What keeps the rotor in this drone motor is a small end cap: it turns with the shaft and bears on the upper bearing. All propeller thrust goes through it, 150 N in a gust, plus 40 N of bearing preload.

Datum is the top of the bearing's inner ring.
- Inner ring: bore 15 mm, outside 19.2. Beyond that is the fixed part of the bearing, which must not be touched.
- Shaft: its end lies 1.4 mm below the datum. It has a 3 mm centre hole and three M2.5 threads, 6 mm deep, on a 10 mm circle. Use M2.5 x 8 countersunk screws, heads 4.7 mm.
- Aircraft arm: its mounting plane is 2.8 mm above.

The cap should centre itself. It may get wet. Yearly need: 3,000.

A disc of 18.5 mm covers the inner ring but stays inside its 19.2 mm edge. Its 2 mm thickness leaves 0.8 mm to the arm. Below it a pilot of 14.95 mm, 1 mm deep, centres the cap in the ring's bore and stops 0.4 mm above the shaft, so tightening always clamps the bearing.

The three screws share 190 N, or 63 N each, about 19 MPa in an M2.5 thread. They reach 4.6 mm into the shaft. The 90° countersinks open to 5.5 mm, so the 4.7 mm heads end flush with the face, clear of the arm. A 3 mm centre hole continues the shaft's.

Stainless 303 suits the wet and turns cleanly. The whole round form, pilot included, comes from one chucking before parting off, which keeps the pilot true to the clamping face. The screw holes follow in a drill jig.

The model, in FreeCAD:

```python
"""Cap."""

import math
import FreeCAD as App
import Part
from FreeCAD import Vector

EDGE = 0.3  # broken edges and lead-ins
CAP_D, CAP_T, CAP_HOLE = 18.5, 2, 3
CAP_PILOT_D, CAP_PILOT_H = 14.95, 1
CAP_CIRCLE_R, FIRST_CAP_SCREW = 5, 16
M25_CLEAR = 2.7
COUNTERSINK_D = 5.5


def polar(angle, r, z=0):
    return Vector(r * math.cos(math.radians(angle)), r * math.sin(math.radians(angle)), z)


def section(*points):
    """Half the section of a round piece, as (radius, height) corners."""
    corners = [Vector(r, 0, z) for r, z in points]
    return Part.Face(Part.makePolygon(corners + corners[:1]))


def cap_screws(z):
    return [polar(FIRST_CAP_SCREW + 120 * k, CAP_CIRCLE_R, z) for k in range(3)]


pilot, rim = CAP_PILOT_D / 2, CAP_D / 2
cap = section((CAP_HOLE / 2, -CAP_PILOT_H), (pilot - EDGE, -CAP_PILOT_H), (pilot, EDGE - CAP_PILOT_H), (pilot, 0), (rim, 0),
              (rim, CAP_T - EDGE), (rim - EDGE, CAP_T), (CAP_HOLE / 2, CAP_T)).revolve(Vector(0, 0, 0), Vector(0, 0, 1), 360)

down = Vector(0, 0, -1)
sink_depth = (COUNTERSINK_D - M25_CLEAR) / 2  # 90 degree countersink
for p in cap_screws(CAP_T):
    cap = cap.cut(Part.makeCylinder(M25_CLEAR / 2, CAP_T + CAP_PILOT_H, p, down))
    cap = cap.cut(Part.makeCone(COUNTERSINK_D / 2, M25_CLEAR / 2, sink_depth, p, down))

result = cap
Part.show(result)
```
